- A helper walks behind a powered walking frame and steadies it by two upright handles, one on each side. 20 a year.
- Depths are measured rearward from the back plate, heights from the hip axis.
- Lower end: in a rigid socket at height 178 mm, bore 22.2 mm, floor at depth 18.2 and mouth at 40.2. A 4 mm pin crosses the socket sideways at depth 33.2.
- Upper end: at height 465 mm and depth 2 mm. The thin back plate there can steady it, but takes no bending. Its M6 screw goes into a plug turned to fit the tube's bore, whose 2 mm rim lies between tube and plate; a 4 mm pin crosses tube and plug sideways at depth 17.
- A stop switch made for 22 mm tube parks on the right-hand grip, from height 379 to 413 mm. A hand needs 100 mm of straight grip below it.
- The battery cover beside the handle stands 62 mm deep; knuckles must clear it.
- Loads: 500 N sideways at mid-grip, or 1,260 N upward when user and frame are lifted by one handle.
- Indoor use, bare hands.

The parked switch fixes the outside at 22 mm. I take 6061 tube with a 1.5 mm wall, whose section modulus is 464 mm³.

The grip's centre runs 100 mm behind the plate, so its near side is 27 mm beyond the battery cover. That puts the load 60 mm from the socket's mouth. Shared by both ends, the sideways pull gives (500 × 60 + 250 × 38) / 464 = 85 MPa there. The lift gives 1,260 × 60 / 464 = 163 MPa even if the upper end helps not at all. Aged tube yields at about 240.

Both bends have a 44 mm radius. This stretches the outside by 11 / 44 = 25%, too much for hardened tube, so it is bent soft over a mandrel, and afterwards solution treated, quenched and aged to T6. Ageing alone would leave it soft. Between the bends 199 mm stays straight, of which 157 mm lies below the switch.

A 4 mm cross hole 15 mm from each end takes a pin.

The model, in build123d:

```python
"""Handle. Y is the height above the hip axis, Z the depth rearward from the back plate.
Its lower end is held in a rigid socket, which takes the bending; the back plate only steadies the upper one.
A helper's 500 N sideways give 85 MPa at the socket's mouth, and a lift of user and frame by this handle alone 163 at most;
the aged tube yields at 240."""

from build123d import *

TILT_Z = 178  # height of the lower end above the hip axis
ARM_T = 12
BEAM_WEB = 6
SLIDE_PLAY = 0.2
BEAM_T = ARM_T + SLIDE_PLAY + BEAM_WEB
HANDLE_D = 22
HANDLE_WALL = 1.5
HANDLE_Z = (TILT_Z, 465)
HANDLE_OUT = 100
HANDLE_R = 44
INSERT_RIM = 2
HANDLE_PIN_D = 4
HANDLE_PIN_AT = 15
ALONG_X = Plane.YZ


def posts(points, d, z0, z1, plane=Plane.XY, mode=Mode.ADD):
    with Locations(*[plane.location * Pos(x, y, (z0 + z1) / 2) for x, y in points]):
        Cylinder(d / 2, abs(z1 - z0), mode=mode)


def holes(points, d, z0, z1, plane=Plane.XY):
    posts(points, d, z0, z1, plane, Mode.SUBTRACT)


HANDLE_ENDS = [(HANDLE_Z[0], BEAM_T), (HANDLE_Z[1], INSERT_RIM)]
HANDLE_PINS = [(y, z + HANDLE_PIN_AT) for y, z in HANDLE_ENDS]

with BuildPart() as p:
    with BuildLine(Plane.YZ):
        FilletPolyline(HANDLE_ENDS[0], *[(y, HANDLE_OUT) for y in HANDLE_Z], HANDLE_ENDS[1], radius=HANDLE_R)
    with BuildSketch(Plane.XY.offset(BEAM_T)):
        with Locations((0, HANDLE_Z[0])):
            Circle(HANDLE_D / 2)
            Circle(HANDLE_D / 2 - HANDLE_WALL, mode=Mode.SUBTRACT)
    sweep()
    holes(HANDLE_PINS, HANDLE_PIN_D, -HANDLE_D, HANDLE_D, ALONG_X)

result = p.part
```
